Where a tap-off unit plugs onto the flat front of busbar trunking, dust and water jets must stay out to IP55. Centred on the outlet, the casing's face is 146 mm high with an opening of 34 x 130 mm, a rigid nose of 32 x 127 mm passes into that opening, and the unit's back has a recess 53 x 147 mm and 4 mm deep around the nose. The catches have play, so the back can stand anywhere from 0 to 0.8 mm off the casing, and the unit is pushed on by hand, which leaves little force for a seal; production is 10,000 units a year with one such joint each.

A joint that moves 0.8 mm and may take little force calls for a lip that bends, not a block that is squeezed. I make it of EPDM, pressed in a shut mould.

- **Foot:** 52 x 146 mm and 1.2 mm thick. It fits the recess with 0.5 mm all round and gives a web 8.5 mm wide to glue down.
- **Lip:** the gasket is 7 mm high in a 4 mm recess, so the lip stands 3 mm proud. It stays folded by 2.2 to 3 mm over the whole play.
- **Flare:** the lip leans 5 mm outward, so water from outside gets behind it and presses it onto the casing. Its tip lands at least 4.5 mm outside the opening.
- **Window:** 35 x 129 mm, which clears the nose by 1.5 and 1 mm a side.

The lip overhangs the foot by 4.4 mm, so a mould that parts only at the foot won't do: a ring plate between its halves fills the gap under the lip, and the soft gasket is peeled out of it. Ring and upper half meet at the outer edge of the lip's tip, so the flash runs along that edge and stays off the inner edge, which seals.

The part in build123d (millimetres):

```python
"""Outlet gasket. A flat foot, and a flared lip that folds into the seat against the trunking"""

from build123d import *

WALL = 3
CUT = Mode.SUBTRACT
TRUNK_HALF = 73
OUTLET_W = 52
OUTLET_T = 7
OUTLET_WEB = 8.5
SEAL_T, SEAL_FLARE = 1.2, 5


def shape(points, r=0):
    """A polygon with rounded corners."""
    turn = sum(a[0] * b[1] - a[1] * b[0] for a, b in zip(points, [*points[1:], points[0]]))
    with BuildSketch() as sketch:
        Polygon(*(points if turn > 0 else points[::-1]), align=None)
        if r:
            fillet(sketch.vertices(), r)
    return sketch.sketch


def rect(x0, x1, y0, y1, r=0):
    return shape([(x0, y0), (x1, y0), (x1, y1), (x0, y1)], r)


def centred(x, y, half_x, half_y, r=0):
    return rect(x - half_x, x + half_x, y - half_y, y + half_y, r)


def outline(out, z):
    return centred(0, 0, OUTLET_W / 2 - OUTLET_WEB + out, TRUNK_HALF - OUTLET_WEB + out, WALL + out).moved(Pos(Z=z))

with BuildPart() as gasket:
    extrude(outline(OUTLET_WEB, 0), SEAL_T)
    loft([outline(1.5 * SEAL_T, SEAL_T), outline(SEAL_FLARE + SEAL_T, OUTLET_T)], ruled=True)
    loft([outline(0, 0), outline(0, SEAL_T), outline(SEAL_FLARE, OUTLET_T)], ruled=True, mode=CUT)

result = gasket.part
```
